Between the gear train in a toy robot's shin and its wheel's axle there is a gap, and an idler has to bridge it.

It turns on a fixed 2 mm steel pin between two bosses of 4.4 mm, whose faces stand 2.7 mm apart. Heights count from the lower face. An acetal pinion (module 0.5, 12 teeth, shift +0.3, height 0.1 to 3.4) drives it from 15.45 mm above. It drives an acetal gear (module 0.5, 44 teeth, shift +0.3, height −0.3 to 2.9) on the axle, 23.6 mm below. The robot's weight can lift that axle by 0.1 mm. A wall lies at height −0.8, and another gear turns above height 3.4.

Speed is about 170 rpm. Each mesh passes 4 N, and both push the idler the same way. Greased, closed box. 180,000 a year.

The centre distances settle the size: 50 teeth of module 0.5 with a shift of −0.3 stand 15.5 mm from the pinion and 23.5 mm from the axle's gear. The extra 0.1 mm below keeps the tips clear when the axle lifts.

Nylon runs well against the two acetal mates, and moulding gives the teeth in one shot. The gear is 25.7 mm across, so a solid disc would shrink unevenly. I core it out on both sides, which leaves a 1.2 mm web and about 1.15 mm under the teeth.

The rim is 3.2 mm wide, wider than the gap between the bosses. The hub is therefore only 2.5 mm long and lies sunk in the rim, where the bosses reach in and leave 0.2 mm of end play.

The two meshes put 8 N on the pin. The lead-ins at the bore's ends leave 2 mm of its length to bear on the 2 mm pin: 8/(2 × 2) = 2 MPa in the bore.

The part in build123d (millimetres):

```python
"""Idler gear. z = 0 is the hub's lower face, 0.1 above the lower boss's face.
GEAR_BASE, IDLER_RIM and IDLER_HUB_TOP are levels counted from the robot's middle; GEAR_BASE becomes z = 0."""

import math
from build123d import *

def slope(degrees):
    return math.tan(math.radians(degrees))


def polar(radius, degrees, x=0.0, y=0.0):
    return x + radius * math.cos(math.radians(degrees)), y + radius * math.sin(math.radians(degrees))


DRAFT = 1.2
LEAD_IN = 0.25  # at both ends of the bore
MODULE, DEDENDUM = 0.5, 1.4
PINION_THINNING, WHEEL_THINNING = 0.05, 0.13
IDLER = (50, -0.3)
GEAR_BASE = 71.8
IDLER_RIM = (71.4, 74.6)
IDLER_HUB_TOP = 74.3
PIN_BORE = 2.15
PIN_BOSS = 4.4


def turned(profile, at=(0, 0, 0), along=(0, 0, 1)):
    """A solid of revolution from (radius, height) points; it is closed along its axis."""
    place = Plane(at, z_dir=along, x_dir=(0, 0, -1) if abs(along[2]) < 0.5 else (*polar(1, 200), 0))
    points = [(0, profile[0][1]), *profile, (0, profile[-1][1])]
    points = [p for p, q in zip(points, [None, *points]) if p != q]
    return Solid.revolve(Face(Wire.make_polygon([place.from_local_coords((r, 0, z)) for r, z in points])), 360, Axis(at, along))


def post(x, y, d, z0, z1, draft=DRAFT / 2):
    """A round post or core pin, d across at z0, that narrows toward z1 (widens, with draft below 0)."""
    return turned([(d / 2, z0), (d / 2 - abs(z1 - z0) * slope(draft), z1)], (x, y, 0))


def hole(x, y, d, z0, z1):
    """A short, straight hole or seat."""
    return post(x, y, d, z0, z1, 0)


def teeth(gear):
    """The face of a 20 degree involute spur gear, with a tooth on +x."""
    count, shift = gear
    addendum, thinning = (0.88, PINION_THINNING) if count < 14 else (1, WHEEL_THINNING)
    pitch_r, angle = MODULE * count / 2, math.radians(20)
    base_r, root_r, tip_r = pitch_r * math.cos(angle), pitch_r + MODULE * (shift - DEDENDUM), pitch_r + MODULE * (shift + addendum)
    thick = MODULE * (math.pi / 2 + 2 * shift * math.tan(angle)) - thinning

    def half(r):
        rolled = math.acos(min(base_r / r, 1))
        return math.degrees(thick / (2 * pitch_r) + math.tan(angle) - angle - math.tan(rolled) + rolled)

    foot = max(base_r, root_r + 0.1)
    flank, edges = (foot, 0.6 * foot + 0.4 * tip_r, tip_r), []
    for k in range(count):
        up, down = ([polar(r, k * 360 / count + side * half(r)) for r in flank] for side in (-1, 1))
        roots = [polar(root_r, turn * 360 / count + side * half(root_r)) for turn, side in ((k, -1), (k, 1), (k + 1, -1))]
        edges += [Edge.make_line(roots[0], up[0]), Edge.make_three_point_arc(*up), Edge.make_line(up[2], down[2]),
                  Edge.make_three_point_arc(*down[::-1]), Edge.make_line(down[0], roots[1]), Edge.make_line(roots[1], roots[2])]
    return Face(Wire(edges))


def toothed(gear, z0, z1):
    return Solid.extrude(Pos(0, 0, z0 - GEAR_BASE) * teeth(gear), (0, 0, z1 - z0))


def led_in(d, z0, z1):
    """A gear's bore with a lead-in at both ends."""
    r, z0, z1 = d / 2, z0 - GEAR_BASE, z1 - GEAR_BASE
    return turned([(r + LEAD_IN, z0 - 1), (r + LEAD_IN, z0), (r, z0 + LEAD_IN), (r, z1 - LEAD_IN), (r + LEAD_IN, z1), (r + LEAD_IN, z1 + 1)])


gear = IDLER
hub_d = PIN_BOSS + 0.4
hub = (GEAR_BASE, IDLER_HUB_TOP)
bore = PIN_BORE

(z0, z1), rim_d = (z - GEAR_BASE for z in IDLER_RIM), MODULE * (gear[0] - 8)
with BuildPart() as piece:
    add(toothed(gear, *IDLER_RIM))
    add([hole(0, 0, rim_d, z0 - 1, z0 + 1), hole(0, 0, rim_d, z1 - 1, z1 + 1)], mode=Mode.SUBTRACT)
    add(hole(0, 0, hub_d, hub[0] - GEAR_BASE, hub[1] - GEAR_BASE))
    add(led_in(bore, *hub), mode=Mode.SUBTRACT)

result = piece.part
```
